A toy quadcopter holds its height by a pressure sensor soldered to the underside of a circuit board. The sensor is at most 3.2 mm across its corners and less than 1.5 mm tall. A breathable cover, 5.2 x 5.2 mm, has to be held over it without touching it, and draughts from the propellers must not get in from the side. Design the spacer between board and cover. It sees dry air and no load but the cover's weight. 100,000 a year, placed by hand.

The sensor needs a wall round it that sticks to the board and carries the cover. Self-adhesive closed-cell foam does this without a mould, settles over small unevenness such as solder, and can be die-cut from sheet at very low cost. Open-cell foam won't do here, as draughts would pass through the wall from the side.

The outside is 5.2 mm square, the same as the cover, so that the two line up by eye. The hole is 3.4 mm round. It clears the sensor's corners whichever way the piece is turned, so its angle doesn't matter. That leaves a wall of 0.9 mm at the middle of each side and more at the corners, for the adhesive.

The thickness of 1.5 mm is more than the sensor's height and keeps the cover off its top. Air then reaches the sensor only through the cover, which slows gusts but lets the slow changes with height through.

The model, in build123d:

```python
"""Barometer gasket."""

from build123d import *

FOAM_W = 5.2
GASKET_T = 1.5
GASKET_HOLE_D = 3.4

with BuildPart() as gasket:
    with BuildSketch():
        Rectangle(FOAM_W, FOAM_W)
        Circle(GASKET_HOLE_D / 2, mode=Mode.SUBTRACT)
    extrude(amount=GASKET_T)

result = gasket.part
```
